A battery hatch closes flush in the 1.9 mm aluminium floor of a robot, and one screw at each end of its width holds it. Each screw needs something to bite on above the opening.

Take the hatch screw's axis as datum, x pointing away from the hatch's middle, z up from the floor's top face.
- The hatch, also 1.9 mm thick, has a 3.6 mm hole at the datum.
- The opening ends at x = 5.5. Beyond it the floor has two 3.6 mm holes at (9.5, ±8).
- All screws are M3 x 6 and come from below.
- The battery's strap stands at x = -6.7.
- Load: about 1 N of battery and hatch, but the hatch screw is undone at every battery change, for years.

Yearly need: 2,000.

Wear of the thread matters here, not the load. The aluminium floor would give under four turns of M3, so the thread goes into a separate steel piece that can be replaced. At 3.04 mm thick it has six turns. A 6 mm screw passes the 1.9 mm plate and the whole thread, and ends 1.1 mm above it.

The part is flat, laser cut, and then drilled and tapped in a jig. All three holes are M3 threads, so the floor screws need no nuts either.

The outline is the triangle of the holes, widened by 4.5 mm with round corners. That leaves 3 mm of steel around each thread. It also keeps the edge 2.2 mm from the strap. Two floor screws, 16 mm apart, stop the lug from turning when the hatch screw is tightened. The tip hangs over the opening, and the hatch is drawn up against it, level with the floor.

CAD program (FreeCAD, mm):

```python
"""Hatch lug."""

import FreeCAD as App
import Part
from FreeCAD import Vector

TAPPED_T = 3.04  # one diameter of M3 thread
M3 = 3
LUG_SCREW, LUG_R = (9.5, 8), 4.5  # from the hatch's screw


def both_sides(points):
    return [(x, side * y) for x, y in points for side in (1, -1)]


LUG_HOLES = [(0, 0), *both_sides([LUG_SCREW])]

corners = [Vector(x, y, 0) for x, y in LUG_HOLES[::-1]]
outline = Part.Face(Part.makePolygon(corners + corners[:1])).makeOffset2D(LUG_R)
lug = outline.extrude(Vector(0, 0, TAPPED_T))
for x, y in LUG_HOLES:
    lug = lug.cut(Part.makeCylinder(M3 / 2, TAPPED_T + 2, Vector(x, y, -1)))

result = lug
Part.show(result)
```
